On its left side the pool cleaner blows a water jet that pushes it sideways. We need the piece that leads this jet from the tub's wall to the outside, keeps fingers out and fills the recess in the side panel.

Datum: the centre of the tub's opening, on the wall's outer face. The opening is 36 mm long and 24 mm high. Two holes for 2.9 mm screws, driven from inside the tub, lie 36 mm ahead of it, one 18 mm below and one 3 mm above.

The recess has these corners (ahead, up): 120, −52; 40, −34; −22, −14; −29, 23; 30, 15; 120, −5. The second, third and fourth are rounded by 150, 12 and 3 mm. The corners hold 37 mm outside the wall; from there inward the recess narrows by 2° on each side. A post cuts it off from 91 mm ahead at 45 below, through 84 ahead at 10 below, to 80 ahead at 4 above. The recess's rim ends 16 mm outside the wall at the datum, 0.13 mm less per mm forward and 0.09 less per mm down. The panel goes on afterwards, from outside.

The jet carries about 1.3 l/s at 3 kPa. Sun and chlorine. 30,000 a year.

This piece is seen and stands in the sun, so it is moulded in ASA.

A 2 mm plate follows the plane of the recess, 18 mm outside the tub at the jet, so its edge lies just inside the panel's rim and it fills the recess. It stays clear of that rim all round, because the panel is slipped over it.

Behind the plate a nozzle with 2 mm walls runs back to the tub and stops 0.2 to 0.5 mm short of its leaning wall. Two bosses reach the wall for the screws.

Upright louvres, 2.3 to 2.4 mm thick at a 9 mm pitch, stand 3 mm proud of the plate. The gaps of 6.6 to 6.7 mm keep fingers out. Inside the opening nothing remains behind the face, so the louvres are short bars across the jet.

The nozzle is centred on the tub's opening, and its bore is as long and as high. A nozzle 4 mm farther ahead misses the last 4 mm of the opening: its rear wall covers 2 mm, and through the other 2 mm, about 45 mm², some 8% of the jet spills behind the panel. The bore's lower rear corner is rounded by 3 mm, which leaves 1.7 mm of wall inside the recess's rounded corner; a square one leaves less than 0.5 mm. With the bars, about 620 mm² stays open.

CAD program (build123d, mm):

```python
"""Left outlet, in the robot's coordinates: x points outward, -y ahead and z up. The brief's datum lies at (153.05, 90, 210)."""

import math
from functools import cache
from build123d import *

X = Vector(1, 0, 0)
Z = Vector(0, 0, 1)
DRAFT = 0.6
SEAM = 0.5
SMALL = 2.9
FLOOR_Z = 14
TUB_X = 151
TUB_DRAFT = 0.6
VENT = [(-30, 158), (50, 176), (112, 196), (119, 233), (60, 225), (-30, 205)]
LOUVRES = (72, 81, 90, 99, 108)  # the first and the last stand at the ends of the tub's opening
VENT_PLANE = Plane((156.6, 8, 168), x_dir=(0.13, 1, 0), z_dir=(1, -0.13, -0.09))
OUTLET_SCREWS = [(54, 192), (54, 213)]
FRAME_ROWS = [(100, -49, 80, 107, -39, 80, 66, 7, 102, 4, 96),
              (120, -46, 88, 127, -31, 88, 66, 13, 121, 4, 102),
              (133, -41, 102, 140, -22, 102, 66, 20, 134, 5, 107),
              (141, -37, 124, 147, -14, 124, 66, 24, 141, 5, 112),
              (148, -29, 162, 155, -7, 162, 88, 22, 149, 5, 119),
              (154, -19, 200, 162, 1, 200, 110, 17, 156, 5, 126),
              (159, -9, 238, 168, 11, 238, 123, 13, 160, 7, 133),
              (163, 1, 272, 172, 21, 270, 131, 9, 162, 8, 139),
              (168, 10, 297, 175, 29, 285, 146, 5, 164, 6, 149),
              (174, 30, 308, 178, 40, 291, 160, 3, 166, 4, 155),
              (179, 66, 309, 181, 68, 291, 166, 2, 168, 3, 158),
              (183, 130, 311, 185, 130, 292, 168, 2, 170, 2, 160),
              (182, 195, 313, 184, 186, 292, 167, 2, 169, 2, 159),
              (178, 252, 307, 182, 217, 289, 164, 2, 167, 2, 156),
              (173, 286, 290, 180, 231, 276, 159, 3, 165, 3, 151),
              (167, 299, 263, 179, 239, 257, 154, 3, 163, 3, 146),
              (163, 302, 236, 177, 243, 236, 151, 3, 162, 3, 143)]
JET_Z = 210
JET_H = 24


def tan(degrees):
    return math.tan(math.radians(degrees))


def side(x):
    """A plane across the width: sketches in y, z, its normal +x."""
    return Plane.YZ.offset(x)


def rect(w, h, u=0, v=0):
    return [(u - w / 2, v - h / 2), (u + w / 2, v - h / 2), (u + w / 2, v + h / 2), (u - w / 2, v + h / 2)]


def inset(points, by, closed=True):
    """The corners of an anticlockwise outline, moved inward; by is one distance, or one for each corner."""
    p, out = [Vector(*q) for q in points], []
    for i, q in enumerate(p):
        ways = [(b - a).normalized() for a, b, there in ((p[i - 1], q, closed or i > 0), (q, p[(i + 1) % len(p)], closed or i < len(p) - 1)) if there]
        a, b = Z.cross(ways[0]), Z.cross(ways[-1])
        q = q + (a + b) * ((by[i] if isinstance(by, list) else by) / (1 + a.dot(b)))
        out.append((q.X, q.Y))
    return out


def outline(points, r=0):
    """A closed wire through corners, rounded by r: one radius, or one for each corner."""
    p, ends, edges = [Vector(*q) for q in points], [], []
    for i, q in enumerate(p):
        radius = r[i] if isinstance(r, list) else r
        a, b = (p[i - 1] - q).normalized(), (p[(i + 1) % len(p)] - q).normalized()
        half = math.acos(max(-1, min(1, a.dot(b)))) / 2
        ends.append([q + a * (radius / math.tan(half)), q + (a + b).normalized() * (radius / math.sin(half) - radius), q + b * (radius / math.tan(half))] if radius else [q])
    for this, after in zip(ends, ends[1:] + ends[:1]):
        edges += [Edge.make_three_point_arc(*this)] if len(this) > 1 else []
        edges.append(Edge.make_line(this[-1], after[0]))
    return Wire(edges)


def slab(plane, points, length, draft=0, r=0):
    """An anticlockwise outline drawn out from a plane, along its normal or against it; it narrows by the draft."""
    if not draft:
        return Solid.extrude(Face(plane * outline(points, r)), plane.z_dir * length)
    by = abs(length) * tan(draft)
    far = [v and max(v - by, 0.3) for v in r] if isinstance(r, list) else r and max(r - by, 0.3)
    return Solid.make_loft([plane * outline(points, r), plane.offset(length) * outline(inset(points, by), far)], ruled=True)


def peg(at, way, d, length, draft=0):
    """A round pin or hole from a point along a direction; it narrows by the draft."""
    plane = Plane(at, z_dir=way)
    return Solid.make_cone(d / 2, d / 2 - length * tan(draft), length, plane) if draft else Solid.make_cylinder(d / 2, length, plane)


def block(x0, x1, y0, y1, z0, z1):
    return Solid.make_box(x1 - x0, y1 - y0, z1 - z0, Plane((x0, y0, z0)))


def pilot(at, way, screw, depth):
    return peg(at, way, round(0.82 * screw, 1), depth, DRAFT)


def boss(at, way, screw, length):
    """A cored screw boss from its tip toward the wall that it stands on."""
    return peg(at, way, 2 * screw + 0.6, length, -DRAFT) - pilot(at, way, screw, length)


def last_hit(solid, at, way):
    """How far a line from a point runs until it leaves a solid for good."""
    return max((p - Vector(at)).dot(way) for p, _ in solid.find_intersection_points(Axis(at, way)))


def to_skin(room, at, way, screw):
    """A screw boss from its tip to the middle of a curved wall; room is the solid that reaches so far."""
    return largest(boss(at, way, screw, last_hit(room, at, way) + 9) & room)


def largest(shape):
    return max(shape.solids(), key=lambda s: s.volume)


def even(rows, count, step):
    """Rows at even steps on smooth curves through the given ones; step(a, b) is the distance between two rows."""
    steps = [step(a, b) for a, b in zip(rows, rows[1:])]
    rates = [[(v - u) / h for u, v in zip(a, b)] for a, b, h in zip(rows, rows[1:], steps)]
    slopes = [rates[0], *([(p * k + q * h) / (h + k) if p * q > 0 else 0 for p, q in zip(a, b)] for a, b, h, k in zip(rates, rates[1:], steps, steps[1:])), rates[-1]]
    out = []
    for i in range(count):
        s, k = i * sum(steps) / (count - 1), 0
        while k < len(steps) - 1 and s > steps[k]:
            s, k = s - steps[k], k + 1
        t, h = s / steps[k], steps[k]
        out.append([(1 + 2 * t) * (1 - t) ** 2 * a + t * (1 - t) ** 2 * h * p + t * t * (3 - 2 * t) * b + t * t * (t - 1) * h * q
                    for a, b, p, q in zip(rows[k], rows[k + 1], slopes[k], slopes[k + 1])])
    return out


def tub_x(z):
    """Half the tub's width at a height."""
    return TUB_X + (z - FLOOR_Z) * tan(TUB_DRAFT)


@cache
def frame_rows():
    return even(FRAME_ROWS, 46, lambda a, b: math.dist(a[:3], b[:3]) ** 0.6)


def frame_corners(row):
    """A section of the side frame: its corners as (x, distance across the frame), and what puts them in space."""
    b, c, (xa, before, xd, after) = Vector(0, *row[1:3]), Vector(0, *row[4:6]), row[6:10]
    across, sag = (c - b).length, (row[0] - xa) ** 2 / 2600
    corners = [(xa, -before), ((xa + row[0]) / 2, -before / 2 - sag), (row[0], 0), (row[3], across), (xd, across + after)]
    return corners, lambda x, t: b + (c - b) * (t / across) + X * x


@cache
def post_shadow():
    """All that lies in front of the post's rear edge, seen from the side."""
    edge = [place(*corners[-1]) for corners, place in map(frame_corners, frame_rows())]
    edge = [(p.Y + SEAM + 0.3, p.Z) for p in edge if p.Y < 32 and 110 < p.Z < 272]
    curve = Edge.make_spline([Vector(100, y, z) for y, z in edge])
    corners = [curve @ 1, Vector(100, -40, edge[-1][1]), Vector(100, -40, edge[0][1]), curve @ 0]
    return Solid.extrude(Face(Wire([curve, *(Edge.make_line(a, b) for a, b in zip(corners, corners[1:]))])), X * 100)


def vent(by, draft=2):
    """The side outlet's recess, by inside its edge."""
    return slab(side(190), inset(VENT, by), -42, draft, r=[0, 150, 12 - by, max(3 - by, 1.8), 0, 0])


def behind_outlet(depth):
    """All that lies deeper than that under the outlet's face."""
    return slab(VENT_PLANE.offset(-depth), rect(400, 300), -60)


@cache
def make_left_outlet():
    face, jet = vent(1.7, 0), rect(LOUVRES[-1] - LOUVRES[0], JET_H, (LOUVRES[0] + LOUVRES[-1]) / 2, JET_Z)
    outer, inner = behind_outlet(0), behind_outlet(2)
    with BuildPart() as outlet:
        add((face & outer) - inner)
        add((slab(side(tub_x(JET_Z + JET_H) + 0.1), inset(jet, -2), 30, -DRAFT, r=2.6) & behind_outlet(1)) & vent(1.9, 0))  # nozzle
        add([(slab(side(160), rect(2.6, 70, y, JET_Z), 25, DRAFT) & vent(3.2, 0) & behind_outlet(-3)) - behind_outlet(1) for y in LOUVRES])
        add(slab(side(150), jet, 40, DRAFT, r=[0, 3, 0, 0]) & outer, mode=Mode.SUBTRACT)  # rounded where the recess's corner cuts into the nozzle's wall
        add([to_skin(behind_outlet(1), (tub_x(z), y, z), X, SMALL) for y, z in OUTLET_SCREWS])
        add([post_shadow(), block(100, tub_x(215) + 0.1, -40, 40, 150, 230)], mode=Mode.SUBTRACT)
    return outlet.part


result = make_left_outlet()
```
